The tail of our toy gecko should wag by itself when the hips swing, and it must not hurt anyone. Nothing drives it.

It mounts on the rear rocker, which turns about 11 degrees each way, once per wheel turn. Datum: the rocker's axis and the floor. Two pegs stand upright 10.6 mm behind the axis and 2.9 mm to each side. They are 2.4 mm thick, with a barb of 2.8 mm at z 13.7, and run from a lug at z 10.6 up to z 15.6. The lug ends 12.8 mm behind the axis, and the rocker's thighs, on each side of it, end not quite 4 mm behind the axis. The shell's edge hangs above at z 20.9, from 7 to 10.7 mm behind the axis.

The tail may reach 150 mm behind the axis. It hangs free, also on walls and ceilings, so it must carry its own weight. Volume is 100,000 a year.

The tail has to bend sideways easily and yet not droop, and it has to stretch over barbs. I press it in silicone of 80 Shore A.

It is a hollow body with a 0.6 mm wall, about 20 mm wide at the root and 6 at the tip. Eight notches, 1.2 mm wide, cut in from both sides and leave only a narrow bridge at the middle, where it bends. An upright web runs over the whole depth, 3.4 mm thick at the root and 0.8 at the tip. It is tall and thin, so it carries the weight but gives way sideways. I still expect the tip to sink by about 4 mm, so on a floor it may brush.

The root is solid round the pegs. Its two bores are 2.0 mm, so they stretch by 0.4 and grip behind the barbs without screws or glue.

The model, in CadQuery:

```python
"""Tail. z = 0 is the floor; y runs toward the tip, and the rocker's axis stands at x = 0, y = 219."""

import cadquery as cq

REAR_PIVOT = 219
TAIL = [(226, 0, 9.6, 9.5, 14.6, 19.5), (234.4, 0.2, 9.8, 7.6, 14.4, 19.5), (249.2, 1.3, 9.2, 7.4, 13.6, 18.9), (263.9, 4, 8.3, 7.3, 13, 18),
        (278.2, 7.6, 7.3, 7.2, 12.5, 17),
        (292.9, 10.7, 6.4, 6.9, 12, 16), (307.6, 12.3, 5.7, 6.4, 11.3, 15.1), (322.4, 12.1, 5, 5.7, 10.3, 14.2), (337.1, 9.4, 4.2, 5, 9.1, 13.1),
        (353, 4.4, 3, 4.1, 7.8, 11.8)]
TAIL_WALL, NOTCH, SPINE_HALF, SPINE_END = 0.6, 1.2, 0.9, 345
TAIL_WEB = (3.4, 0.8)  # the upright web that is seen through the notches: its thickness at the root and at the tip
TAIL_STEP = (4.4, 1.8)  # at the front of each segment the crease steps down: length and drop
TAIL_FRONT = [(224, 17), (232.6, 6.6), (224, 6.6)]  # the first segment is cut back clear of the thighs, from the side
TAIL_PEG = 2.4
TAIL_PEG_AT = (2.9, 10.6)
TAIL_LUG = (9, 10.6)
TAIL_LUG_R = 2.2
TAIL_PEG_TOP = 15.6
STRETCH = 0.4


def loft(rings, ruled=False):
    """A solid through rings of corners."""
    return cq.Solid.makeLoft([cq.Wire.makePolygon(ring, close=True) for ring in rings], ruled)


def row_at(rows, y):
    """The row at y, on a smooth curve through the rows."""
    k = min(max(sum(r[0] <= y for r in rows) - 1, 0), len(rows) - 2)
    a, b, c, d = (rows[min(max(k + i, 0), len(rows) - 1)] for i in (-1, 0, 1, 2))
    step = c[0] - b[0]
    t = (y - b[0]) / step
    return [(1 + 2 * t) * (1 - t) ** 2 * q + t * (1 - t) ** 2 * step * (r - p) / (c[0] - a[0]) + t * t * (3 - 2 * t) * r + t * t * (t - 1) * step * (s - q) / (d[0] - b[0])
            for p, q, r, s in zip(a, b, c, d)]


def tail_plane(y):
    """The plane across the tail at y: its x runs across, its y up."""
    here, ahead = row_at(TAIL, y), row_at(TAIL, y + 0.1)
    way = cq.Vector(ahead[1] - here[1], 0.1, 0).normalized()
    return cq.Plane((here[1], y, 0), (way.y, -way.x, 0), (-way.x, -way.y, 0))


def tail_section(y, depth):
    _, _, half, low, crease, crown = row_at(TAIL, y)
    half, crown, low, plane = half - depth, crown - depth, low - 3 * depth, tail_plane(y)
    rise = crown - crease
    over = [(half - 0.5, crease + 0.2), (0.72 * (half - 0.5), crease + 0.68 * rise), (0, crown)]
    flank = [over[0], *([(half - 0.45, crease - TAIL_STEP[1] - 0.4), (half + 0.15, crease - TAIL_STEP[1] - 1.2)] if depth else [(half, crease - 0.3)]), (half + 0.25, low)]
    arc = cq.Edge.makeSpline([plane.toWorldCoords(p) for p in over + [(-x, z) for x, z in over[-2::-1]]], parameters=list(range(5)))
    sides = cq.Wire.makePolygon([plane.toWorldCoords(p) for p in [(-x, z) for x, z in flank] + flank[::-1]])
    return cq.Wire.assembleEdges([arc, *sides.Edges()])


def tail_body(depth):
    """The tail as one solid, with a round tip; with depth, the room that far inside it."""
    y0, y1 = TAIL[0][0] - depth, TAIL[-1][0]
    plane = tail_plane(y1)
    right = cq.Workplane(plane).box(20, 60, 2, centered=(False, True, True)).val()
    half = cq.Face.makeFromWires(tail_section(y1, depth)).intersect(right).Faces()[0]
    tip = cq.Solid.revolve(half, 180, plane.origin, plane.origin + cq.Vector(0, 0, 1))
    body = cq.Solid.makeLoft([tail_section(y0 + (y1 - y0) * k / 9, depth) for k in range(10)])
    return cq.Workplane(obj=body).union(tip)


def tail_strip(y0, y1, half, under, over, count):
    """A ridge that follows the crown."""
    rings = []
    for y in (y0 + (y1 - y0) * k / count for k in range(count + 1)):
        crown, plane = row_at(TAIL, y)[5], tail_plane(y)
        corners = [(-half, crown - under), (half, crown - under), (half, crown + over), (-half, crown + over)]
        rings.append([plane.toWorldCoords(p) for p in corners])
    return loft(rings)


def tail_web():
    """A web over the tail's whole depth carries its weight and lets it wag; its root bears on the end of the lug."""
    y0, y1, rings = REAR_PIVOT + TAIL_PEG_AT[1], TAIL[-1][0] + 2.6, []
    for k in range(9):
        y, half = y0 + (y1 - y0) * k / 8, (TAIL_WEB[0] + (TAIL_WEB[1] - TAIL_WEB[0]) * k / 8) / 2
        (*_, low, _, crown), plane = row_at(TAIL, y), tail_plane(y)
        corners = [(half - 0.05, low + 0.2), (half + 0.05, crown + 0.3), (-half - 0.05, crown + 0.3), (0.05 - half, low + 0.2)]
        rings.append([plane.toWorldCoords(p) for p in corners])
    lug = cq.Workplane("XY", origin=(-5, y0 - 1, 0)).box(10, TAIL_LUG_R + 1, TAIL_LUG[1], centered=False)
    return cq.Workplane(obj=loft(rings)).cut(lug)


def crease_step(y, side):
    """The step in the crease behind the notch at y."""
    (long, drop), rings = TAIL_STEP, []
    for at, down in ((y - 0.1, drop), (y + long, drop), (y + long + 1, 0.1)):
        _, _, half, _, crease, _ = row_at(TAIL, at)
        cut = [(half - 0.42, crease + 0.1 - down), (half + 1, crease - 1.3 - down), (half + 1, crease + 1), (half - 0.46, crease + 1)]
        rings.append([tail_plane(at).toWorldCoords((side * u, z)) for u, z in cut])
    return loft(rings, ruled=True)


def make_tail():
    """Silicone of 80 Shore A. Its own weight lowers the tip by 4, so that on a floor no more than the tip brushes it; on a wall it hangs clear."""
    notches, pads, studs = [], [], []
    for y, _, half, low, crease, crown in TAIL[1:-1]:
        plane, bridge = tail_plane(y), max(0.2 * half, SPINE_HALF + 0.4)
        for side in (1, -1):
            cut = [(side * bridge, -NOTCH / 2), (side * (half - 2), -NOTCH / 2), (side * (half + 2), -NOTCH / 2 - 1.6), (side * (half + 2), NOTCH / 2 - 1.2),
                   (side * (half - 2), NOTCH / 2), (side * bridge, NOTCH / 2)]
            notches.append(loft([[plane.toWorldCoords((u, z, w)) for u, w in cut] for z in (0, 24)], ruled=True))
            stud = plane.toWorldCoords((side * 0.7 * half, crease + 0.6 * (crown - crease), 1.9))
            out = plane.xDir * side + cq.Vector(0, 0, 1)
            studs.append(cq.Solid.makeCone(1.3, 0.9, 0.75, stud - out * 0.2, out))
        pads.append(tail_strip(y + NOTCH, y + 7.6, 0.25 * half + 1, 1.1, 0.15, 1))
    spine = tail_strip(TAIL[0][0] + 0.5, SPINE_END, SPINE_HALF, 0.5, 0.8, 8)
    steps = [crease_step(row[0], side) for row in TAIL[1:-1] for side in (1, -1)]

    x, y = TAIL_PEG_AT[0], REAR_PIVOT + TAIL_PEG_AT[1]
    pegs = (
        cq.Workplane("XY")
        .pushPoints([(x, y), (-x, y)])
        .circle((TAIL_PEG - STRETCH) / 2)
        .extrude(TAIL_PEG_TOP + 0.5)
    )
    root = (
        cq.Workplane("XY", origin=(0, y, TAIL_LUG[1]))
        .slot2D(2 * x + TAIL_PEG + 2, TAIL_PEG + 2)
        .extrude(22 - TAIL_LUG[1])
        .cut(pegs)  # stretched over the barbed pegs
    )
    room = tail_body(TAIL_WALL).cut(cq.Workplane().add([root.val(), tail_web().val()]))
    front = cq.Workplane("YZ", origin=(6, 0, 0)).polyline(TAIL_FRONT).close().extrude(6)

    return (
        tail_body(0)
        .union(cq.Workplane().add([spine, *pads, *studs]))
        .cut(cq.Workplane().add(steps))
        .cut(room)
        .cut(cq.Workplane().add([*notches, front.val(), front.mirror("YZ").val()]))
    )


result = make_tail()
```
